- Catches 10 mm steel balls as they tip out at the top of a lifting wheel, and drops them on to a rocker.
- Datum: the wheel's middle plane (y = 0, positive to the rear), its centreline (x = 0) and the table (z = 0).
- Wheel: rear face at y = 6, with 0.5 mm of play each way. Its pockets pass sideways at 31 mm/s, their lower edges at z = 290.2 to 292.4 where the balls come out.
- Two fixed horns, at y = 12.5 to 16.5, leave a gap 51 mm wide.
- Rocker: centred at x = 0, y = 38; its tip reaches z = 279.5.
- Supports: two 4 mm cheeks at x = ±17. They reach from y = 20 to 55. Their top edges lie on a line that falls 8° to the rear from z = 286 at y = 6.4, each with a tab 6 mm long, its middle 40 mm down that line.
- Two 4 mm plates that steer the ball lie on top, on the same tabs.
- Sheet wood, no glue; 4,000 a year.

The tray only has to be a sloping floor with a hole, so it is one flat piece of 4 mm birch plywood, laser-cut, lying on the cheeks at their 8°.

Its top face starts at z = 290 and y = 7, just below the lowest pocket edge, so a ball rolls out without meeting a step. The sloping front edge comes within 0.4 mm of the wheel at its foot, and may brush it at the end of the wheel's play; that is to be tested. The front part is 46 mm wide and passes between the horns with 2.5 mm to spare on each side. A pocket takes 46/31 = 1.5 s to cross it.

Behind the horns the tray widens to 58 mm to carry the steering plates, then tapers to 42 mm at the rear. The hole is 12 mm across, 1 mm clear all round the ball, and lies over the rocker, 31.8 mm down the slope.

Two mortises, 5.92 × 4 mm, grip the cheeks' tabs.

The part in OpenSCAD (millimetres):

```openscad
// Tray, drawn flat: x runs down the slope from the front edge, y across from the centreline, z up from the middle of the sheet.

$fn = 96;

T = 4;
TIGHT = 0.08;
PLAY = 0.5;  // between layers that pass each other
LAYER = T + PLAY;
TAB = 6;
BALL = 10;
TRACK_Y = 38;
RING_BACK = T / 2 + LAYER + PLAY;  // where the tray's top face begins, behind the wheel's middle plane
TRAY_SLOPE = 8;
CHEEK_X = 17;
CHEEK_TAB_Y = 40;

TRAY_HOLE = (TRACK_Y - RING_BACK) / cos(TRAY_SLOPE) + 0.5;

linear_extrude(T, center = true)
    difference() {
        polygon([
            [11, -29], [24, -29], [48, -21], [48, 21], [24, 29], [11, 29],
            [11, 23], [0, 23], [0, -23], [11, -23],
        ]);
        translate([TRAY_HOLE, 0])
            circle(d = BALL + 2);
        for (y = [-CHEEK_X, CHEEK_X])
            translate([CHEEK_TAB_Y, y])
                square([TAB - TIGHT, T], center = true);
    }
```
